In a 600 A contactor, flexible ropes carry the current away from the moving contact. This part joins them to the contact's carrier. Take the contact screw's axis and the carrier's seat as datum; y runs toward the lever's pivot.

What it must do:
- Sit on a flat seat 30 mm wide, from y −17 to 46, under the M10 contact screw.
- Take two bare copper ropes of 95 mm², about 13 mm thick, side by side at 16 mm pitch, welded on.
- Carry 600 A continuously at 3.5 A/mm² or less in its plain section.
- Keep the ropes off a steel bar that crosses from y 61 to 81. The bar's top is 5 mm below the seat with the contacts open and rises to about 1 mm below it when they close.
- Swing with the carrier at every operation.

Needed: 2,000 a year.

Copper strip 32 × 6 mm takes both ropes side by side and carries 600/192 = 3.1 A/mm². The blank is laser-cut from ETP copper and bent once; tinning follows the welding, which would burn a coating off.

The bend is what keeps the ropes free. On a flat lug, a 13 mm rope centred on the strip would hang 3.5 mm below the seat and strike the bar as the contacts close. So the strip lies flat to y 26 and then rises at 20 degrees for 30 mm. Its end is at y 54, short of the bar, with its middle 13 mm above the seat. The ropes leave it still climbing.

The inside radius is 8 mm, more than the strip's thickness, which is gentle on copper. An 11 mm hole clears the M10 screw, and 14 mm of strip beyond the hole's centre supports the whole washer.

The model, in build123d:

```python
"""Shunt lug."""

from math import cos, radians, sin
from build123d import *

CLEAR = {5: 5.5, 6: 6.6, 8: 9, 10: 11}  # clearance holes
SHUNT_W = 32
SHUNT_T = 6
CRANK_Y = 26
CRANK_L = 30
CRANK_ANGLE = 20


def polar(centre, radius, angle):
    return centre[0] + radius * cos(radians(angle)), centre[1] + radius * sin(radians(angle))


def strip(path, thickness, radius):
    """The section of a bent strip, from the corners of its middle line and the inner radius; a corner's third number is a radius of its own."""
    with BuildSketch() as section:
        with BuildLine():
            FilletPolyline(*[c[:2] for c in path], radius=[(*c, radius)[2] + thickness / 2 for c in path[1:-1]])
        trace(line_width=thickness)
    return section.sketch


SHUNT_PATH = [(-14, SHUNT_T / 2), (CRANK_Y, SHUNT_T / 2), polar((CRANK_Y, SHUNT_T / 2), CRANK_L, CRANK_ANGLE)]
SHUNT_R = 8

with BuildPart() as lug:
    with BuildSketch(Plane.YZ):
        add(strip(SHUNT_PATH, SHUNT_T, SHUNT_R))
    extrude(amount=SHUNT_W / 2, both=True)
    Hole(CLEAR[10] / 2)

result = lug.part
```
